- In a robot's steering, a crank pin moves a sliding steel rod sideways. This piece sits between pin and rod.
- Pin: stainless steel, 6 mm, vertical, on a 28 mm crank that swings 30° each way.
- Rod: stainless, 12 mm round, with a groove 10 mm wide cut across its top. The groove's floor is the datum; its flanks are 4.5 mm high at the middle.
- The pin starts 0.5 mm above the floor. The crank's underside is 6.5 mm above it.
- As the crank swings, the piece moves about 4 mm along the groove and turns on the pin.
- Force: up to 495 N sideways, both ways. Play here is felt as loose steering.
- Greased at assembly, then left alone; 200 a year.

A round pin working straight in the groove would touch each flank along a line and wear it. A block spreads the force over flat faces.

- It is 9.95 mm wide, which leaves 0.05 mm in the groove, and its bore is 6.03 mm. That is enough for grease and little enough for the steering.
- A length of 12 mm covers most of the rod's width through the whole 4 mm stroke. At 495 N the flanks carry about 15 MPa.
- A height of 6.3 mm clears the crank by 0.2 mm. The pin bears over about 4.8 mm of it: 495 / (6 × 4.8) = 17 MPa.
- Phosphor bronze takes such pressures greased and slides well on both steels.
- Corners of 1 mm radius and a chamfered bore help it into the groove and onto the pin.

I mill it from a block, with flanks and bore from one zero so that the pin sits centrally. At 200 a year no tool for a sintered part would pay.

CAD program (FreeCAD, mm):

```python
"""Slider. It runs greased, on the crank's pin and in the link's groove."""

import FreeCAD as App
import Part
from FreeCAD import Vector

LEAD_IN = 0.4  # chamfer at the mouth of a fitted hole
KINGPIN_D = 6
SLIDER = (10, 12, 6.3)
SLIDER_PLAY = 0.05

SLIDER_BORE = KINGPIN_D + 0.03

width = SLIDER[0] - SLIDER_PLAY
block = Part.makeBox(width, SLIDER[1], SLIDER[2], Vector(-width / 2, -SLIDER[1] / 2, 0))
corners = [e for e in block.Edges if abs(e.BoundBox.ZLength - SLIDER[2]) < 0.01]
block = block.makeFillet(1, corners)

r = SLIDER_BORE / 2
block = block.cut(Part.makeCylinder(r, SLIDER[2]))
block = block.cut(Part.makeCone(r + LEAD_IN, r, LEAD_IN))
block = block.cut(Part.makeCone(r, r + LEAD_IN, LEAD_IN, Vector(0, 0, SLIDER[2] - LEAD_IN)))

result = block
Part.show(result)
```
